A long channel-shaped cover lies across the front of a gantry, and each open end must be closed and held to a post. Dropped screws should not get in there.

Inside, the cover is 77 mm wide and 11.5 mm high, with 3.5 mm corner radii and a 2.5 mm wall, and its legs stand on the post's flat front. Two M4 screws come through the cover into the post, 16 mm either side of the centre and 4 mm in from the cover's end. The post's face backs the last 24 mm of the cover. The only loads are the screws' clamping and a hand leaning on it. At two per machine, make 600 a year.

If the screws pulled on the hollow cover alone, they would bend its 2.5 mm wall inwards. A solid block under them fixes that and closes the end as well. It is as high as the inside, 11.5 mm, so the screws clamp cover, block and post as one stack.

In width it is 76.4 mm, 0.3 mm clear on each side, and its corners have a 3.8 mm radius to keep that gap round the bend. It slips in by hand after coating. The length of 18 mm keeps it wholly on the post's face.

Two 4.5 mm holes pass through, 4 mm from the outer end. I mill it from 6061 plate in two set-ups and drill the holes in a jig. It is powder-coated because its end stays visible.

CAD program (OpenSCAD, mm):

```openscad
// Cover end.

$fn = 96;

CLEAR_4 = 4.5;
COVER_W = 82;
COVER_H = 14;
COVER_WALL = 2.5;
COVER_R = 6;
COVER_PLAY = 0.3;
COVER_SCREWS = [-16, 16];
X_COVER_L = 728;
X_COVER_SCREW = 360;
END_BLOCK_L = 18;
eps = 0.01;

// The inside of the cover, less the play on each side; its legs end at y = 0.
module cover_hollow(play = 0) {
    half = COVER_W / 2 - COVER_WALL - play;
    top = COVER_H - COVER_WALL;
    r = COVER_R - COVER_WALL + play;
    hull() {
        translate([-half, 0]) square([2 * half, top - r]);
        for (x = [-half + r, half - r])
            translate([x, top - r]) circle(r);
    }
}

difference() {
    linear_extrude(END_BLOCK_L) cover_hollow(COVER_PLAY);
    for (x = COVER_SCREWS)
        translate([x, COVER_H - COVER_WALL + eps, X_COVER_L / 2 - X_COVER_SCREW])
            rotate([90, 0, 0])
                cylinder(d = CLEAR_4, h = COVER_H + eps);
}
```
